This piece brings 160 A from a cable lug to the moving contacts of a switch pole. Datum: the rotor's axis, in the pole's middle plane.

- Cable: M8 bolt from the front, 74.5 mm above the axis, centred on the pole. The lug lies flat on a face 6 mm in front of the axis.
- It leaves the housing 51 mm above the axis, through a slot 20.2 mm wide, from 2.8 to 6.2 mm in front.
- Moving contacts: two blades, 10 mm wide and 24 mm long from the axis, grip a 3 mm thickness centred 6.5 mm to the right. They point rearwards, 18° downwards in OFF and 26° upwards in ON.
- At least 8 mm open in OFF.
- The rotor's body has 16.5 mm radius.
- An M4 tie rod crosses the pole 24.5 mm behind the axis and 37.5 mm above it, in a tube of 9.4 mm diameter; another lies as far below.
- The housing will be moulded to suit the piece.
- 160,000 a year; half are used upside down, and in their frame the blades swing from 108° to 64° above rearwards.

The cable face looks forwards and the blades need a plate that stands edge-on, so the piece is one strip with a right-angle fold. At 160,000 a year a progressive die pierces, notches, folds and cuts it off from 3 mm copper, and it is then silvered.

The cable end is 20 mm wide: 60 mm², 2.7 A/mm². Beside its 8.4 mm hole 34.8 mm² is left, which would be 4.6 A/mm² even if the cable lug on top carried nothing there. The fold has an inner radius of 3 mm, one thickness, and is 14 mm high. Where the plate steps across to it, 12 × 3 mm is left, or 4.4 A/mm², but only over a few millimetres.

The tongue's edges lie 9 mm above the axis and 9 mm behind it, so the piece works either way up. In OFF its nearest corner is 13.5 mm from the blades' centreline, and their half width of 5 leaves 8.5 mm. In the pieces used upside down the fold comes nearer: in their frame its edge lies 32 mm above the axis and the corner of the blades' tips 23.9 mm, so the break is 8.1 mm. That meets the 8 mm with only 0.1 to spare, so it is the gap to measure on the first pieces. The tongue's inner corner is cut off at 45°, 17.7 mm from the axis, so it clears the rotor's body by 1.2 mm. The upper rear corner is cut off too, and clears the tie rod's tube by 0.7 mm.

The model, in CadQuery:

```python
"""Terminal."""

from math import cos, radians, sin
import cadquery as cq

SIDE, FRONT, TOP = "YZ", "XZ", "XY"  # offsets run to the right, to the front and up
WALL = 2
POLE_TOP = 51
BAR_W, BAR_T, TERMINAL_END, TERMINAL_FACE, TERMINAL_HOLE_Z = 20, 3, 85, 6, 74.5
M8_HOLE = 8.4
CONTACT_X = 6.5
BEND_R = 3
BEND_X = CONTACT_X - BAR_T / 2 - BEND_R
TONGUE_EDGE = 9
TONGUE_TOE = 16
TERMINAL_FOLD = (32, 46)


def polar(r, angle):
    return r * cos(radians(angle)), r * sin(radians(angle))


TERMINAL_PLATE = [(BEND_X, TERMINAL_FOLD[0]), (BEND_X, POLE_TOP - WALL), (BAR_W / 2, POLE_TOP - WALL), (BAR_W / 2, TERMINAL_END), (-BAR_W / 2, TERMINAL_END),
                  (-BAR_W / 2, POLE_TOP - WALL), (-14, POLE_TOP - WALL), (-14, TERMINAL_FOLD[0])]
TERMINAL_TONGUE = [(0, TERMINAL_FOLD[0]), (6, TERMINAL_FOLD[0]), (TONGUE_EDGE, 29), (TONGUE_EDGE, TONGUE_TOE), (TONGUE_TOE, TONGUE_EDGE), (24, TONGUE_EDGE), (24, 28),
                   (13, TERMINAL_FOLD[1]), (0, TERMINAL_FOLD[1])]


def folded(face, plate, tongue):
    """A copper plate that faces front, with a contact tongue folded back from it."""
    front = cq.Workplane(FRONT).workplane(offset=face - BAR_T).polyline(plate).close().extrude(BAR_T)
    outer = BEND_R + BAR_T
    bend = (
        cq.Workplane(TOP, origin=(BEND_X, outer - face, tongue[0][1]))
        .moveTo(0, -outer)
        .threePointArc(polar(outer, -45), (outer, 0))
        .lineTo(BEND_R, 0)
        .threePointArc(polar(BEND_R, -45), (0, -BEND_R))
        .close()
        .extrude(tongue[-1][1] - tongue[0][1])
    )
    contact = cq.Workplane(SIDE).workplane(offset=CONTACT_X - BAR_T / 2).polyline(tongue).close().extrude(BAR_T)
    return front.union(bend).union(contact)


hole = cq.Workplane(FRONT).center(0, TERMINAL_HOLE_Z).circle(M8_HOLE / 2).extrude(TERMINAL_FACE)

result = folded(TERMINAL_FACE, TERMINAL_PLATE, TERMINAL_TONGUE).cut(hole)
```
